A clear polycarbonate door, 8 mm thick, on a syringe machine needs a plate that names the inspection line it belongs to, in two lines of up to 12 characters, each 25 mm high, to be read across the room. The free area on the door's outer face begins at its hinge edge and is 650 mm wide up to the handle and 340 mm high between two clamping discs; the plate should cover no more of the view than it must. It carries no load, is wiped daily, swings with the door, must not need holes in the pane, and is made six times a year.

Twelve characters 25 mm high take roughly 216 mm, and two lines with a gap about 66 mm. A plate of 246 x 106 mm leaves 15 mm at the sides and 20 mm above and below, and keeps most of the pane clear.

It is white acrylic, 2 mm thick, so dark lettering stands out against the clear door. At 62 g it can be glued flat to the pane without any hole. Acrylic and polycarbonate expand almost alike; a steel plate would move against the pane by about 0.3 mm over its length in 20 K and strain the glue.

Laser cutting gives acrylic a clean edge straight from the sheet, and six a year need no tool. The corners have a 2 mm radius so that a cloth does not catch on them.

CAD program (build123d, mm):

```python
"""Sign plate."""

from build123d import *

SKIN = 2
SIGN_W = 246
SIGN_H = 106


def corners(u0, u1, v0, v1, r=0):
    return [(u0, v0, r), (u1, v0, r), (u1, v1, r), (u0, v1, r)]


def outline(points):
    """A face through (u, v) or (u, v, corner radius)."""
    with BuildSketch() as shape:
        Polygon(*[p[:2] for p in points], align=None)
        for u, v, r in (p for p in points if len(p) == 3 and p[2]):
            fillet(shape.vertices().sort_by_distance((u, v, 0))[0], r)
    face = shape.face()
    return face if face.normal_at().Z > 0 else -face


def pierced(points, windows=(), rounds=(), slots=()):
    """An outline with openings. rounds: (u, v, d); slots: (u, v, length, width, angle)."""
    with BuildSketch() as shape:
        add(outline(points))
        for window in windows:
            add(outline(window), mode=Mode.SUBTRACT)
        for u, v, d in rounds:
            with Locations((u, v)):
                Circle(d / 2, mode=Mode.SUBTRACT)
        for u, v, length, width, angle in slots:
            with Locations((u, v)):
                SlotOverall(length, width, rotation=angle, mode=Mode.SUBTRACT)
    return shape.sketch


def plate(plane, start, thickness, points, windows=(), rounds=(), slots=(), mode=Mode.ADD):
    """A flat outline, extruded from start along the plane's third axis."""
    sign = -1 if plane == Plane.XZ else 1
    extrude(plane.offset(sign * start) * pierced(points, windows, rounds, slots), thickness, dir=plane.z_dir * sign, mode=mode)


with BuildPart() as part:
    plate(Plane.XZ, -SKIN / 2, SKIN, corners(-SIGN_W / 2, SIGN_W / 2, -SIGN_H / 2, SIGN_H / 2, 2))

result = part.part
```
